The turning box of a small robot arm holds the shoulder servo. Datum: turret axis (z) at the underside; shoulder axis along y at z = 15.

- Below: a horn with four pilots on a 15 mm circle, from 45°, for 2 mm screws (heads 1.8 high). Its 0.8 mm wedge, 8 wide at the axis, opens 5° per flank toward 45°.
- Servo, laid in from above: case x −30.3 to 10.1, y −20.3 to 15.9, z 5 to 25. Ears y −13.3 to −10.8; holes x −34.85 and 14.65, z 10 and 20. 3.5 mm screws from the front bite in loose blocks behind the ears (spacers, y −10.8 to −2.8).
- Pivot stub: 7.9 mm, y 24.2 to 26.3; 9 mm washer and M3 locknut inside.
- Lead leaves at the back. A lid closes the top, with two 3 mm screws at x −35.2 and 20.8, y 1, through feet that reach 1.6 below the rim.
- Room: y ±30; a beam sweeps 48 mm from the shoulder axis. Gussets in its corners, from y ±22.3 outward, reach in to 39 mm.
- Load 0.9 N m at stall; 5,000 a year.

An open-topped box lets the servo drop in, so the housing is moulded in ABS with 2 mm walls, parted at its rim, with slides front and back. It measures 71 × 40.6 × 25.2 mm, and 45.6 mm across with the boss at the back. Its furthest corner lies 45 mm from the shoulder axis, inside the beam's 48, and its walls end at y = 21.5, short of the gussets.

Two rails carry the servo 3 mm above the floor, so that the 1.8 mm heads of the horn screws fit beneath it. The rails stand clear of those heads.

At the front, two ribs beside each pair of ear screws form a seat that the ear is drawn onto. The window is open at the top to pass the case.

Under the floor, a pocket takes the horn's wedge and with it the turret's torque. At the back, a 14 mm boss holds an 8.2 mm bore for the stub and is hollow for the locknut. A notch in the back wall lets the lead be laid in before the lid closes.

The part in CadQuery (millimetres):

```python
"""Shoulder housing."""

import math
import cadquery as cq

WALL = 2
DRAFT = 0.5
ROOT_R = 0.5
LEAD_IN = 0.3
SEAM_DEPTH = 0.15
BIG_L = 40.4
BIG_W = 20
BIG_AX = 10.1
BIG_EAR_T = 2.5
BIG_PITCH = 49.5
BIG_PITCH_Y = 10
BIG_HORN_Z = 19.5
BIG_MID = BIG_AX - BIG_L / 2
BIG_HOLES = [(BIG_MID + i * BIG_PITCH / 2, j * BIG_PITCH_Y / 2) for i in (-1, 1) for j in (-1, 1)]
SERVO_PLAY = 0.3
EYE_HOLE, EYE_PCD = 8, 15
DRIVE_SCREW = 2
SCREW_PLAY = 0.2
DISC_D = 21
KEY_H = 0.8
KEY_TAPER = 5
PIVOT_GAP = 4.2
BEARING_L = 1.7
STUB_HOLE = 8.2
NUT_POCKET_D = 9.6
LOW_FORK = 30.3
HOUSING_L, HOUSING_W, HOUSING_H, HOUSING_R, HOUSING_X, HOUSING_Y = 71, 40.6, 25.2, 3.5, -7.2, 1
HOUSING_AXIS = 15
SERVO_SEAT = HOUSING_AXIS - BIG_W / 2
SHOULDER_EAR_Y = BIG_HORN_Z - LOW_FORK
WALL_HOLE, RIB_SLOT_L, RIB_SLOT_W, PANEL_L, PANEL_Z = 3.6, 4.2, 1.8, 57.6, 3.6
SEAT_RIBS = [(BIG_L / 2 + 0.05, 22), (25.8, 27.7)]  # their flanks, from the servo's middle
RAIL_Y = (-10.5, 13.5)  # the rails under the servo stand clear of the horn screws' flanges
PIVOT_BOSS_D, LEAD_NOTCH_X, LEAD_NOTCH_W, LEAD_NOTCH_H = 14, 19, 6, 7
LID_PITCH = 56
LID_BOSS_D = 6.6
LID_PILOT = 2.4
LID_SINK = 1.6
LID_CORE_D = 3.8
LID_CORE_H = 11.5
SPACER_DEPTH = 8
SPACER_PLAY = 0.2


def lean(depth, angle=DRAFT):
    """How far a drafted face leans over that depth."""
    return depth * math.tan(math.radians(angle))


def side(y):
    """The plane square to Y at y; a sketch on it reads (x, z), and its normal is -Y."""
    return cq.Workplane("XZ", origin=(0, y, 0))


def level(z):
    """The plane square to Z at z."""
    return cq.Workplane("XY", origin=(0, 0, z))


def tub(length, width, radius, depth, origin, blend=0):
    """A drafted block of that size at the origin, which widens as it rises from it; blend rounds its floor's edges."""
    grow = lean(depth)
    x, y, z = origin
    rim = cq.Sketch().rect(length + 2 * grow, width + 2 * grow).vertices().fillet(radius + grow)
    block = cq.Workplane("XY", origin=(x, y, z + depth)).placeSketch(rim).extrude(-depth, taper=DRAFT)
    if blend:
        block = block.faces("<Z").edges().fillet(blend)
    return block


def roots(part, z):
    """The edges where bosses stand on the flat face at that height."""
    floors = part.faces("|Z").filter(lambda f: abs(f.Center().z - z) < 0.01).vals()
    return [edge for floor in floors for wire in floor.innerWires() for edge in wire.Edges()]


def eye(screw, start=0):
    """The holes of a link's eye: one for the centre screw, four for horn screws of that size."""
    return (
        cq.Workplane("XY")
        .circle(EYE_HOLE / 2)
        .polarArray(EYE_PCD / 2, start, 360, 4)
        .circle((screw + SCREW_PLAY) / 2)
        .extrude(WALL)
    )


def key_pocket(angle):
    """The closed pocket for a key, in a wall that goes onto its disc along the axis."""
    r, flank, reach = EYE_HOLE / 2, math.radians(KEY_TAPER), DISC_D / 2
    root = (-r * math.sin(flank), r * math.cos(flank))
    mouth = (reach, root[1] + lean(reach - root[0], KEY_TAPER))
    return (
        cq.Workplane("XY")
        .moveTo(root[0], -root[1])
        .lineTo(mouth[0], -mouth[1])
        .lineTo(*mouth)
        .lineTo(*root)
        .threePointArc((-r, 0), (root[0], -root[1]))
        .close()
        .extrude(KEY_H)
        .rotate((0, 0, 0), (0, 0, 1), angle)
    )


LID_SCREWS = [(HOUSING_X + k * LID_PITCH / 2, HOUSING_Y) for k in (-1, 1)]
HOUSING_FRONT, HOUSING_BACK = HOUSING_Y - HOUSING_W / 2, HOUSING_Y + HOUSING_W / 2
SHOULDER_PIVOT_Y = LOW_FORK - PIVOT_GAP
PANEL_Y, SEAT_Y = HOUSING_FRONT + SEAM_DEPTH, SHOULDER_EAR_Y - BIG_EAR_T
HORN_ANGLE = 45


def housing_side_holes():
    """Four holes for the screws of the servo's ears, and a slot between each two; read on side()."""
    return (
        side(SEAT_Y)
        .pushPoints([(x, HOUSING_AXIS + z) for x, z in BIG_HOLES])
        .circle(WALL_HOLE / 2)
        .pushPoints([(BIG_MID, HOUSING_AXIS)])
        .rect(BIG_L + 2 * RIB_SLOT_L, RIB_SLOT_W)
        .extrude(4 * WALL)
    )


def housing_panel():
    """The field round the servo's window, which is sunk square to the screws; read on side()."""
    return (
        side(PANEL_Y)
        .pushPoints([(BIG_MID, (PANEL_Z + HOUSING_H) / 2)])
        .rect(PANEL_L, HOUSING_H - PANEL_Z)
        .extrude(WALL)
    )


def housing_openings():
    """The servo's window in the front wall and the lead's notch in the back wall, both open to the lid."""
    return [
        tub(BIG_L + SERVO_PLAY, 5 * WALL, 0.2, HOUSING_H - SERVO_SEAT, (BIG_MID, HOUSING_FRONT + 3, SERVO_SEAT)),
        tub(LEAD_NOTCH_W, 3 * WALL, 0.2, LEAD_NOTCH_H, (LEAD_NOTCH_X, HOUSING_BACK - 1, HOUSING_H - LEAD_NOTCH_H)),
    ]


outside = tub(HOUSING_L, HOUSING_W, HOUSING_R, HOUSING_H, (HOUSING_X, HOUSING_Y, 0), 1)
inside = tub(HOUSING_L - 2 * WALL, HOUSING_W - 2 * WALL, 0.8, HOUSING_H - WALL, (HOUSING_X, HOUSING_Y, WALL), ROOT_R)
boss_top, stop_y = HOUSING_H - LID_SINK, SHOULDER_EAR_Y + SPACER_DEPTH + SPACER_PLAY
housing = outside.cut(inside)

# lid bosses
bosses = level(WALL).pushPoints(LID_SCREWS).circle(LID_BOSS_D / 2).extrude(boss_top - WALL, taper=DRAFT)
housing = housing.union(bosses)

# ribs that tie them, and back the spacers while their screws start
rib_plan = (
    cq.Sketch()
    .push([(HOUSING_X, stop_y + 0.75)])
    .rect(HOUSING_L - WALL, 1.6)
    .reset()
    .push([(BIG_MID, stop_y + 0.75)])
    .rect(BIG_L + 1, 1.6, mode="s")
    .reset()
)
housing = housing.union(level(WALL).placeSketch(rib_plan).extrude(boss_top - WALL, taper=DRAFT))

# rails under the servo
rails = (
    level(WALL)
    .pushPoints([(BIG_MID, y) for y in RAIL_Y])
    .rect(BIG_L - 2, 1.3)
    .extrude(SERVO_SEAT - WALL, taper=DRAFT)
)
housing = housing.union(rails)
housing = housing.newObject(roots(housing, WALL)).fillet(ROOT_R)

# the seats: two ribs that each of the servo's ears is drawn onto
seats = side(SEAT_Y)
for inner, outer in SEAT_RIBS:
    corners = [(inner, 1), (outer, 1), (outer - lean(HOUSING_H), HOUSING_H - ROOT_R), (inner + lean(HOUSING_H), HOUSING_H - ROOT_R)]
    for way in (-1, 1):
        seats = seats.polyline([(BIG_MID + way * x, z) for x, z in corners[::way]]).close()
housing = housing.union(seats.extrude(SEAT_Y - HOUSING_FRONT - WALL / 2))

pilots = level(boss_top).pushPoints(LID_SCREWS).circle(LID_PILOT / 2 + 0.05).extrude(-10, taper=DRAFT)
housing = housing.cut(pilots)

# the bosses are cored from below
cores = level(0).pushPoints(LID_SCREWS).circle(LID_CORE_D / 2).extrude(LID_CORE_H, taper=1)
housing = housing.cut(cores)

# the pivot's bearing, hollow for the locknut
bearing = (
    side(SHOULDER_PIVOT_Y)
    .pushPoints([(0, HOUSING_AXIS)])
    .circle(PIVOT_BOSS_D / 2)
    .extrude(SHOULDER_PIVOT_Y - HOUSING_BACK + 1, taper=-2)
)
nut_pocket = (
    side(HOUSING_BACK - 2 * WALL)
    .pushPoints([(0, HOUSING_AXIS)])
    .circle(NUT_POCKET_D / 2 + 0.3)
    .extrude(HOUSING_BACK - 2 * WALL - SHOULDER_PIVOT_Y + BEARING_L, taper=2)
)
stub_hole = side(SHOULDER_PIVOT_Y).pushPoints([(0, HOUSING_AXIS)]).circle(STUB_HOLE / 2).extrude(WALL)
housing = housing.union(bearing).cut(nut_pocket).cut(stub_hole)
housing = housing.faces(">Y").edges(cq.selectors.RadiusNthSelector(0)).chamfer(LEAD_IN)

for opening in housing_openings():
    housing = housing.cut(opening)
housing = housing.cut(housing_side_holes()).cut(housing_panel())

# the eye and the key's pocket for the base's horn
housing = housing.cut(eye(DRIVE_SCREW, HORN_ANGLE)).cut(key_pocket(HORN_ANGLE))

result = housing
```
